Fine stainless screws, M8x0.75, shift a probe station's microscope sideways, back and forth, and up and down for fine focus. Each runs in one of these nuts, so a station has three and a year's production takes 180. The nut hangs from a plate whose face lies 6.5 mm from the screw's axis, with M3 screws 8 mm to each side of that axis that reach up to 5.1 mm into the nut. On the two horizontal axes another plate lies 6.5 mm from the axis on the opposite side and must not be touched. There two supports of the screw stand 43.4 mm apart, and the nut itself must stop the travel at 25.4 mm by meeting them. A spring or the microscope's weight loads the thread in one direction with up to 27 N, so that play doesn't matter. The screws are turned by hand and greased.

The nut is also the end stop, and that fixes its length: 43.4 - 25.4 = 18 mm. This gives 24 turns of thread. Under 27 N they carry only about 0.1 MPa, so wear is slow and a single plain nut will do, since that load takes up the play.

Brass runs well on a stainless screw without seizing, and it mills and taps easily. The part is a plain block with one threaded bore and two M3 holes, which suits 180 a year on ordinary machines and serves all three axes.

It is 24 mm wide. That leaves 2.5 mm of brass between each M3 hole and the screw's thread, and as much outside. The M3 threads are 7 mm deep, so the screws never reach the bottom. The upper face sits on the plate, 6.5 mm from the axis; the lower one is 6 mm from it and passes over the other plate with 0.5 mm to spare.

The model, in build123d:

```python
"""Transport nut."""

from build123d import *

DOWN = (0, 0, -1)
RIGHT = (1, 0, 0)
PITCH = {2: 0.4, 2.5: 0.45, 3: 0.5, 4: 0.7, 5: 0.8, 6: 1, 8: 1.25}


def both(half):
    return -half, half


GUIDE_H = 13
FINE_D = 8
FINE_NUT_L = 18
FINE_HALF = 12
FINE_SCREWS = [(0, y) for y in both(8)]
CUT = Mode.SUBTRACT
STANDING = (Align.CENTER, Align.CENTER, Align.MIN)


def block(x, y, z, mode=Mode.ADD):
    with Locations((min(x), min(y), min(z))):
        Box(*(abs(b - a) for a, b in (x, y, z)), align=Align.MIN, mode=mode)


def aim(point, way, across=None):
    """A place whose z points that way."""
    return Plane(point, x_dir=across, z_dir=way).location


def drilled(points, way, *steps):
    """Holes that enter at the points and run that way, in (diameter, depth) steps."""
    with Locations(*[aim(p, way) for p in points]):
        for d, depth in steps:
            Cylinder(d / 2, depth, align=STANDING, mode=CUT)


def tapped(points, way, d, depth, through=False):
    drilled(points, way, (d, depth), *([] if through else [(d - PITCH[d], depth + 2 * PITCH[d])]))


def at_z(z, points):
    return [(x, y, z) for x, y in points]


with BuildPart() as nut:
    block(both(FINE_NUT_L / 2), both(FINE_HALF), (0.5 - GUIDE_H / 2, GUIDE_H / 2))
    drilled([(-FINE_NUT_L / 2, 0, 0)], RIGHT, (FINE_D, FINE_NUT_L))
    tapped(at_z(GUIDE_H / 2, FINE_SCREWS), DOWN, 3, 7)

result = nut.part
```
